On the stern deck of a bait boat a buzzer and a warning lamp need a cover. They stand on a flat plinth. Take its surface as z = 0, the boat's centreline as x = 0, and y aft.

- Buzzer: 12 mm in diameter, 6 mm high, centred at y = 264, glued to the plinth. It must be heard.
- Lamp: a 5 mm LED with a 5.8 mm flange, at y = 247, pointing up. It must be seen from all round. Its lead comes up through the plinth below it.
- Two 2.2 mm thread-forming screws go into the plinth at (±12.3, 264).
- A switch ends at y = 234.3. The plinth ends at y = 275 and is 31 mm wide at y = 238, 35 at 264 and 26 at its end.

No load but a knock or a careless hand. Rain, splashes and sun; water that gets in must get out. 3,000 a year.

Sound has to get out and water must not stay in, and one feature does both: three slots, 2.4 mm wide and 2.5 mm high, at the foot of the aft wall. They face away from spray off the bow and drain at plinth level.

The housing is a 9 mm high ABS moulding with walls of about 1.8 mm. That leaves 1.2 mm above the buzzer. Its foot follows the plinth and starts 1.2 mm behind the switch. The sides lean inward to a smaller top, which gives the mould its draft. Upright corners and the upper edge are rounded.

The LED goes in from below through a 5.1 mm hole, until its flange meets the roof, and is glued there, as the hole alone would let it drop back. A collar 1 mm high round the hole keeps standing water off the joint, and the dome rises clear of it.

Two bosses run from roof to plinth, so the screws clamp solid plastic and do not bend the roof. Their heads are sunk 1.2 mm.

The model, in CadQuery:

```python
"""Alarm housing. The plinth's surface, z = 0 in the brief, lies at z = 245 here; x and y are the brief's."""

import math
import cadquery as cq

FINE_DRAFT = 0.6
EDGE_BLEND = 1
SMALL_BOSS_D = 4.8
SMALL_CLEAR_D = 2.5
PLINTH, PLINTH_Z = [(15.5, 199), (15.5, 238), (17.5, 264), (13, 275)], 245
ALARM_TOP = [(11, 237), (12.5, 255), (16.5, 263), (12, 274)]
ALARM_HEIGHT, ALARM_WALL, ALARM_RADIUS, ALARM_COLLAR = 9, 1.8, 3, (8, 1)
ALARM_SCREW = (12.3, 264)
ALARM_LAMP_Y = 247


def tan(degrees):
    return math.tan(math.radians(degrees))


def both(half):
    """A whole outline from its port half."""
    return [*half, *[(-x, y) for x, y in reversed(half) if x]]


def sides(points):
    """Each point and its twin to starboard."""
    return [(s * x, *rest) for s in (1, -1) for x, *rest in points]


def inset(outline, by):
    """An anticlockwise outline with each side moved inward."""
    moved = []
    for a, b, c in zip([outline[-1], *outline], outline, [*outline[1:], outline[0]]):
        u, v = ((cq.Vector(*q) - cq.Vector(*p)).normalized() for p, q in ((a, b), (b, c)))
        corner = cq.Vector(*b) + cq.Vector(-u.y - v.y, u.x + v.x) * (by / (1 + u.dot(v)))
        moved.append((corner.x, corner.y))
    return moved


def post(at, d, z0, z1, draft=FINE_DRAFT):
    """A round boss, so thick at z0 and thicker toward z1; with a negative draft, the pin of a cored hole."""
    height = abs(z1 - z0)
    other = d + 2 * tan(draft) * height
    return cq.Solid.makeCone(d / 2, other / 2, height, cq.Vector(*at, z0), cq.Vector(0, 0, z1 - z0))


def alarm_body(sink=0):
    """Its sides flare from the shield-shaped top down to the plinth; its corners and its upper edge are rounded."""
    base = [(PLINTH[1][0], ALARM_TOP[0][1] - 1.5), (PLINTH[2][0] - 0.5, ALARM_TOP[1][1]), PLINTH[2], PLINTH[3]]
    return (
        cq.Workplane("XY", origin=(0, 0, PLINTH_Z))
        .polyline(inset(both(base), sink * 1.1)).close()
        .workplane(offset=ALARM_HEIGHT - sink)
        .polyline(inset(both(ALARM_TOP), sink * 0.8)).close()
        .loft(ruled=True)
        # the upright edges, except the shallow bend in each flank
        .edges().filter(lambda e: e.BoundingBox().zlen > 1 and abs(e.Center().y - ALARM_TOP[1][1]) > 3)
        .fillet(ALARM_RADIUS - sink)
        .faces(">Z").edges().fillet(ALARM_WALL / 2 if sink else EDGE_BLEND)
    )


def alarm_top_holes():
    return (
        cq.Workplane("XY", origin=(0, 0, top - 1.2))
        .pushPoints(sides([ALARM_SCREW])).circle(4.6 / 2).extrude(2.2)
    )


def sound_slots():
    """In the aft wall"""
    return (
        cq.Workplane("XY", origin=(0, 0, PLINTH_Z))
        .pushPoints([(x, PLINTH[3][1]) for x in (-5, 0, 5)])
        .rect(2.4, 7).extrude(2.5, taper=3)
    )


top = PLINTH_Z + ALARM_HEIGHT
housing = alarm_body().cut(alarm_body(ALARM_WALL))
for at in sides([ALARM_SCREW]):
    housing = housing.union(post(at, SMALL_BOSS_D + 1, PLINTH_Z, top - 0.5))
housing = housing.union(post((0, ALARM_LAMP_Y), ALARM_COLLAR[0], top + ALARM_COLLAR[1], top, 15))
housing = housing.cut(alarm_top_holes())
for at in sides([ALARM_SCREW]):
    housing = housing.cut(post(at, SMALL_CLEAR_D, PLINTH_Z, top, -FINE_DRAFT))
lamp_hole = (
    cq.Workplane("XY", origin=(0, ALARM_LAMP_Y, top - ALARM_WALL - 1))
    .circle(5.1 / 2).extrude(ALARM_WALL + 1 + ALARM_COLLAR[1])
)
housing = housing.cut(lamp_hole).cut(sound_slots())

result = housing
```
